One side of a small robot arm turns on an M3 screw, and this part holds that screw level in the arm's turret. The turret's floor and roof are 16 mm apart, 3 mm thick and 35 mm long at the sides, with slots of 3.2 x 4.2 mm at 13.5 mm either side of the middle. The roof goes on last, when a servo plate with 3 mm tabs already stands beside this part. The pivot lies 5.5 mm forward of the middle, at half height. It carries about half of a 104 g arm and its 20 g load. School pupils build the kit, of which 1,000 are sold a year, and will not always notice which way round a part goes.

Half the arm and its load weigh 0.062 x 9.81 = 0.6 N, so strength decides nothing here; assembly does. The part is a laser-cut 3 mm acrylic plate, 35 x 16 mm, to suit the slots.

Its lower tabs are 3 mm long and its upper ones 2 mm. The roof therefore catches the neighbouring plate's longer tabs first and this plate's afterwards, so the pupil steers one part at a time. All tabs are 4 mm wide with 0.8 mm chamfers.

The pivot hole is 3.2 mm, 5.5 mm from the middle. I cut a second one at the same distance on the other side. Turned back to front, the plate still offers a hole in the right place, and the spare hole costs almost nothing to cut.

The part in CadQuery (millimetres):

```python
"""Shoulder pivot plate."""

import cadquery as cq

T = 3  # clear acrylic
TAB = 4
TAB_LEAD_IN = 0.8
LATE_TAB = 2  # one plate of each box has shorter tabs toward the lid, which so has only one part to catch at a time
M3_HOLE = 3.2
BOX_POST = 16
SERVO_OFF = 5.5  # from the pivot to the middle of the plate
TURRET_L = 35
TURRET_TAB_Y = 13.5


def tabbed_outline(width, height, tabs_at, lid_tab=T):
    """A plate that stands between two others, with two chamfered tabs toward each; the lid comes from +Y."""
    tab_y = (lid_tab - T) / 2
    return (
        cq.Sketch()
        .push([(-tabs_at, tab_y), (tabs_at, tab_y)])
        .rect(TAB, T + height + lid_tab)
        .reset()
        .vertices()
        .chamfer(TAB_LEAD_IN)
        .reset()
        .rect(width, height)
        .clean()
    )


plate = (
    cq.Workplane("XY")
    .placeSketch(tabbed_outline(TURRET_L, BOX_POST, TURRET_TAB_Y, LATE_TAB))
    .extrude(T)
    .faces(">Z")
    .workplane(origin=(0, 0, T))
    .rarray(2 * SERVO_OFF, 1, 2, 1)  # two holes, so that it fits either way round
    .hole(M3_HOLE)
)

result = plate
```
